- Joins the lower and upper halves of a gantry post, one plate inside each of the four walls.
- Both halves are square steel tube, 152.4 mm outside, 6.35 mm wall, 5.6 mm inside corner radius. They meet end to end; that line is the datum.
- Each wall has 11 mm holes for M10 screws at 38 mm either side of its middle, in rows 25, 125 and 225 mm above and below the datum. On two opposite walls the top row stays empty.
- The inside can't be reached once the tube is closed.
- Worst load, a crash stop: 7.4 kNm of bending at the joint, across the two walls that use all their rows.
- Indoors, dusty.
- 400 a year.

Nobody can hold a nut inside a closed tube, so the plate itself must be the nut: flat bar, sawn to length, with twelve tapped M10 holes on the tube's pattern. Mild steel is enough.

The crash moment puts 7.4 kNm / 0.13 m = 57 kN into each of the two loaded plates. Six screws share that at 9.5 kN each, about 165 MPa of shear in the thread section. Between the holes the plate has (114.3 - 20) x 9.5 = 898 mm², so it sees 63 MPa.

At 9.5 mm thick it gives the M10 nearly one diameter of thread. A width of 114.3 mm leaves about 3 mm to the plate on the next wall, so all four go in together. The 500 mm length puts 25 mm of metal beyond the last row. Zinc plating protects it, since paint would fill the threads.

The model, in CadQuery:

```python
"""Splice plate."""

import cadquery as cq

INCH = 25.4
BAR10 = 9.525
SPLICE_ROWS, SPLICE_HALF = (-225, -125, -25, 25, 125, 225), 38
SPLICE_W, SPLICE_L = 4.5 * INCH, 500  # plates inside the post

result = (
    cq.Workplane("YZ", origin=(-BAR10, 0, 0))
    .rect(SPLICE_W, SPLICE_L)
    .extrude(BAR10)
    .pushPoints([(y, z) for y in (-SPLICE_HALF, SPLICE_HALF) for z in SPLICE_ROWS])
    .circle(10 / 2)
    .cutThruAll()
)
```
